Rain must stay out of the joint between a robot's hull and its lift-off deck, which is opened for service; 200 seals a year are needed. The hull's flat rim measures 660 × 350 mm outside with corners cut by 55 mm, and is 22 mm wide at the sides and 28 mm at the ends. Its inner corners are cut by 49 mm, and all its corners are rounded, by 7 mm outside and 10 mm inside. From its middle, M5 screws pass at (0, ±164), (±100, ±164), (±312, ±68) and (±291, ±131), each through a steel washer 12 mm across and 1.6 mm thick that sets the gap.

Thin sheet parts cannot press hard on a seal between screws, so it must be soft: closed-cell EPDM foam. It is 2.5 mm thick when free, and the washers stop it at 1.6 mm. That is a squeeze of 36%, however hard the screws are tightened.

The gasket covers the whole rim. Its fourteen holes are 11.6 mm, a little under the washers' 12 mm, so the foam grips the washers while the deck is lowered. At the tightest place, 4.2 mm of foam remains between hole and inner edge.

It is laser-cut in one piece, so there are no joints to leak. At 200 a year a cutting die is not needed.

CAD program (build123d, mm):

```python
"""Deck gasket. A washer in each hole limits its squeeze"""

from build123d import *

HULL_X, HULL_Y, HULL_CORNER = 330, 175, 55
RIM_W, RIM_END_W, RIM_CORNER = 22, 28, 49
GASKET_T = 2.5
PORT_PITCH = 68


def grid(xs, ys):
    return [(x, y) for x in xs for y in ys]


def both(*values):
    return [side * v for v in values for side in (-1, 1)]


def mirrored(half):
    """An outline from its half at -y, given with x rising."""
    return [*half, *[(x, -y, *r) for x, y, *r in reversed(half)]]


def level(z):
    return Plane.XY.offset(z)


def on(plane, points):
    return [plane.location * Pos(*p) for p in points]


PORT_SCREWS, HATCH_SCREWS = grid([312], both(PORT_PITCH)) + grid([291], both(131)), grid([0, *both(100)], both(HULL_Y - RIM_W / 2))
RIM_SCREWS = HATCH_SCREWS + [(side * x, y) for x, y in PORT_SCREWS for side in (-1, 1)]
DOWN = (Align.CENTER, Align.CENTER, Align.MAX)


def outline(corners):
    """A sketch through corners (x, y) or (x, y, radius)."""
    if sum(a[0] * b[1] - b[0] * a[1] for a, b in zip(corners, [*corners[1:], corners[0]])) < 0:
        corners = corners[::-1]
    with BuildSketch() as sketch:
        Polygon(*[c[:2] for c in corners], align=None)
        for x, y, *radius in corners:
            if radius and radius[0]:
                fillet(sketch.vertices().sort_by_distance((x, y, 0))[0], radius[0])
    return sketch.sketch


def drill(places, d, depth):
    with Locations(*places):
        Cylinder(d / 2, depth, align=DOWN, mode=Mode.SUBTRACT)


def octagon(x, y, corner, r=0):
    return outline(mirrored([(-x, corner - y, r), (corner - x, -y, r), (x - corner, -y, r), (x, corner - y, r)]))


def rim_ring(t):
    extrude(octagon(HULL_X, HULL_Y, HULL_CORNER, 7), t)
    extrude(octagon(HULL_X - RIM_END_W, HULL_Y - RIM_W, RIM_CORNER, 10), t, mode=Mode.SUBTRACT)


with BuildPart() as gasket:
    rim_ring(GASKET_T)
    drill(on(level(GASKET_T), RIM_SCREWS), 11.6, GASKET_T)

result = gasket.part
```
